The owner of a grease pump sets its output by how far the pump's cartridge screws into its port. This part goes under the cartridge's hexagon; none, one or two can be fitted.

- Cartridge: hexagon 27 mm across flats, over a round land of 23.8 mm.
- Port: a flat nylon face, 32 mm in diameter, with a 24 mm bore chamfered to 25.2 mm. The O-ring sits deeper in the bore and seals at every position.
- Piston: 6 mm, 21 strokes a minute. Every millimetre that the cartridge moves out takes 1 mm from the working stroke.
- Output: 3.9 cm³/min with none, about 3 with one, about 2 with two.
- Clamping force: 2 kN, without marking the nylon.
- Exposed to washing and road salt.
- One is delivered with each pump, 2,000 a year.

The thickness follows from the output. A 6 mm piston has 28.3 mm², so at 21 strokes a minute each millimetre is worth 0.59 cm³/min. A step of 0.9 cm³/min needs 1.5 mm, and gives 3.0 with one spacer and 2.1 with two.

The bore of 24.2 mm slips over the 23.8 mm land and leaves the hexagon 1.4 mm to bear on at its flats. The outside is 32 mm, the full port face, so the 2 kN spreads over about 305 mm² of nylon, or 7 MPa.

It doesn't have to seal, so a flat ring is enough. I cut it by laser from 1.5 mm stainless sheet, which needs no coating against salt, and tumble it so that no burr digs into the nylon.

The part in CadQuery (millimetres):

```python
"""Stroke spacer."""

import cadquery as cq

PORT_D = 32
PORT_SEAL_D = 24
SPACER_T = 1.5  # one spacer gives 3 cm3/min, none 3.9, two 2.1


def ring(bore, outside, height):
    return cq.Workplane("XY").circle(outside / 2).circle(bore / 2).extrude(height)


result = ring(PORT_SEAL_D + 0.2, PORT_D, SPACER_T)
```
